Each long side of a robot's equipment body is closed by a thin removable panel. It needs a seal against the frame, to IP54.

Datum: centre of the panel.
- Frame: tubes with a flat face 30 mm wide, forming a rectangle 704 × 208 mm outside.
- Panel: 2 mm sheet, 712 × 207 mm.
- Ten M4 screws: at x = −337, −110, 140 and 337 with y = ±89, and at (±337, 0).
- A steel spacer ring round each screw, 7 mm outside, holds the panel 2 mm off the frame.

The panel must not bulge between screws, which stand up to 250 mm apart. The seal stays on the frame when the panel is off, and is replaced in the workshop. Quantity: 40 a year.

Screws 250 mm apart on a 2 mm sheet leave little closing force in between, so the seal has to be soft. I choose foam sheet 3 mm thick, of soft closed-cell EPDM: open cells would soak up water and pass it on at so light a squeeze. The spacer rings stop it at 2 mm, a squeeze of one third.

The strip is 14 mm wide and centred on the screw lines: 688 × 192 mm outside and 660 × 164 mm inside. It lies wholly on the 30 mm tubes, with room for error when it is stuck down.

Ten 7 mm holes take the spacer rings and leave 3.5 mm of foam on each side, so the seal isn't broken at the screws.

It is one closed frame without joints that could leak, laser cut from sheet with no die to pay for.

The model, in FreeCAD:

```python
"""Side gasket, with x along the panel and y up; the origin lies 426 below the panel's centre."""

import FreeCAD as App
import Part
from FreeCAD import Vector


class FOAM:  # gaskets are drawn free; rings round their screws keep the gap
    thick = 3
    wide = 14
    ring = 7


HULL_TOP = 322
TUBE = 30
FRAME_TOP = 530
POSTS_X = (-337, -110, 140, 337)
RAIL_Z = FRAME_TOP - TUBE / 2
LOW_BEAM_Z = HULL_TOP + TUBE / 2
PANEL_Z = (HULL_TOP + FRAME_TOP) / 2
SIDE_SCREWS = [(x, PANEL_Z) for x in POSTS_X[::3]] + [(x, z) for x in POSTS_X for z in (LOW_BEAM_Z, RAIL_Z)]


def rounded_plate(width, height, z, radius):
    """A foam plate centred on (0, z), with rounded corners."""
    plate = Part.makeBox(width, height, FOAM.thick, Vector(-width / 2, z - height / 2, 0))
    corners = [e for e in plate.Edges if e.BoundBox.ZLength > FOAM.thick / 2]
    return plate.makeFillet(radius, corners)


def gasket(line, z, screws):
    """A foam frame about a middle line of that size."""
    outer = rounded_plate(*[size + FOAM.wide for size in line], z, 3)
    inner = rounded_plate(*[size - FOAM.wide for size in line], z, 3)
    holes = [Part.makeCylinder(FOAM.ring / 2, FOAM.thick, Vector(x, y, 0)) for x, y in screws]
    return outer.cut([inner] + holes)


def make_side_gasket():
    return gasket((2 * POSTS_X[-1], RAIL_Z - LOW_BEAM_Z), PANEL_Z, SIDE_SCREWS)


result = make_side_gasket()
Part.show(result)
```
